- Carries the customer's tool on an air cylinder's three rods. Datum: centre of its rear face; x and y across, z forward.
- Piston rod, 15.96 mm, at the centre, ending at z 1.5; M8 low-head screw, head 13 x 5 mm.
- Guide rods, 11.96 mm, at (-31, 31) and (31, -31), ending at z 3; M6 low-head screws, heads 10 x 4 mm. These two rods run in close bushes and set the plate's position.
- Tool: M6 threads at (17.7, 17.7) and (-17.7, -17.7), 6 mm dowels at (-17.7, 17.7) and (17.7, -17.7). The tool lies flat over all screw heads.
- Mounting screws of the cylinder at (31, 31) and (-31, -31), in 15 mm counterbores, must be reachable from the front.
- Keep within the body's 80 mm square and 20 mm of thickness.
- Loads: 3,117 N thrust, 6.1 kN in a hard stop, a 10 kg tool.
- 1,500 a year.

Only the two guide corners are needed, so the other two are cut away. The plate is 79.5 mm square and 64 mm across the cuts, which pass 4.3 mm inside the mounting counterbores and leave the screws free.

The guide rods locate the plate in close 12 mm seats, 3 mm deep. The piston rod's seat is 16.2 mm wide, so that rod finds its own place and doesn't strain the bushes.

Thickness is set at the centre: 1.5 mm of seat, 5.3 mm to sink the M8 head and 3.2 mm of metal between make 10 mm. A hard stop shears that web at 6,100/(π x 13 x 3.2) = 47 MPa, low for 6061-T6. The tool threads run right through.

It is milled from plate in two set-ups, one for each face, with the dowel holes reamed to H7, and then anodised with those holes plugged: a film of 10 µm would narrow them by about 10 µm, and H7 spans only 12.

The part in CadQuery (millimetres):

```python
"""Front plate."""

import math
import cadquery as cq

EDGE = 0.3  # edge break
LEAD = 0.5  # lead-in of the piston rod's seat
CLEARANCE_HOLE = {6: 6.6, 8: 9}
WIDTH = 80
HOLE_SQUARE = 62
GUIDE_AT = [(-HOLE_SQUARE / 2, HOLE_SQUARE / 2), (HOLE_SQUARE / 2, -HOLE_SQUARE / 2)]
GUIDE_D = 12
ROD_D = 16
ROD_THREAD = 8
GUIDE_THREAD = 6
HEAD = {6: (10, 4, 4), 8: (13, 5, 5)}  # diameter, height, key
SINK_D = {6: 11, 8: 15}
SINK_DEPTH = {size: head[1] + 0.3 for size, head in HEAD.items()}
PLATE_T = 10
PLATE_W = WIDTH - 0.5  # stays inside the body's flanks at the extrusion's tolerance
PLATE_R = 6
PLATE_WAIST = 64  # across the two cut corners, which leave the mounting screws free
ROD_SEAT_DEPTH = 1.5
ROD_SEAT_D = ROD_D + 0.2  # the guide rods locate the plate, the piston rod finds its own place
GUIDE_SEAT_DEPTH = 3
GUIDE_SEAT_CHAMFER = 0.7
TOOL_CIRCLE = 50  # 35.4 square
TOOL_THREAD = 6
TOOL_PIN_D = 6  # reamed H7 for dowels ISO 8734 6 m6
TOOL_OFFSET = TOOL_CIRCLE / 2 * math.cos(math.radians(45))
TOOL_THREAD_AT = [(TOOL_OFFSET, TOOL_OFFSET), (-TOOL_OFFSET, -TOOL_OFFSET)]
TOOL_PIN_AT = [(-x, y) for x, y in TOOL_THREAD_AT]


def rims(part, *places):
    """The circular edges at the (diameter, z) places."""
    return part.newObject([
        edge for edge in part.edges("%CIRCLE").vals()
        if any(abs(2 * edge.radius() - d) < 0.005 and abs(edge.Center().z - z) < 0.005 for d, z in places)
    ])


def mouth(thread):
    """Diameter of the countersink at a tapped hole."""
    return thread + 0.4


def plate_blank():
    """A square that keeps its two guide corners."""
    waist = (
        cq.Workplane("XY")
        .rect(2 * PLATE_W, PLATE_WAIST)
        .extrude(PLATE_T)
        .rotate((0, 0, 0), (0, 0, 1), -45)
    )
    return (
        cq.Workplane("XY")
        .rect(PLATE_W, PLATE_W)
        .extrude(PLATE_T)
        .intersect(waist)
        .edges("|Z")
        .fillet(PLATE_R)
    )


plate = plate_blank().faces("|Z").edges().chamfer(EDGE)

# seats for the three rods
plate = plate.cut(cq.Workplane("XY").circle(ROD_SEAT_D / 2).extrude(ROD_SEAT_DEPTH))
plate = plate.cut(cq.Workplane("XY").pushPoints(GUIDE_AT).circle(GUIDE_D / 2).extrude(GUIDE_SEAT_DEPTH))
plate = rims(plate, (ROD_SEAT_D, 0)).chamfer(LEAD)
plate = rims(plate, (GUIDE_D, 0)).chamfer(GUIDE_SEAT_CHAMFER)

# their screws, and the holes for the tool
plate = (
    plate.faces(">Z")
    .workplane(origin=(0, 0, PLATE_T))
    .cboreHole(CLEARANCE_HOLE[ROD_THREAD], SINK_D[ROD_THREAD], SINK_DEPTH[ROD_THREAD])
    .pushPoints(GUIDE_AT)
    .cboreHole(CLEARANCE_HOLE[GUIDE_THREAD], SINK_D[GUIDE_THREAD], SINK_DEPTH[GUIDE_THREAD])
    .pushPoints(TOOL_THREAD_AT)
    .cskHole(TOOL_THREAD, mouth(TOOL_THREAD), 90)
    .pushPoints(TOOL_PIN_AT)
    .cskHole(TOOL_PIN_D, TOOL_PIN_D + 2 * EDGE, 90)
)
plate = rims(plate, (SINK_D[ROD_THREAD], PLATE_T), (SINK_D[GUIDE_THREAD], PLATE_T)).chamfer(EDGE)

result = plate
```
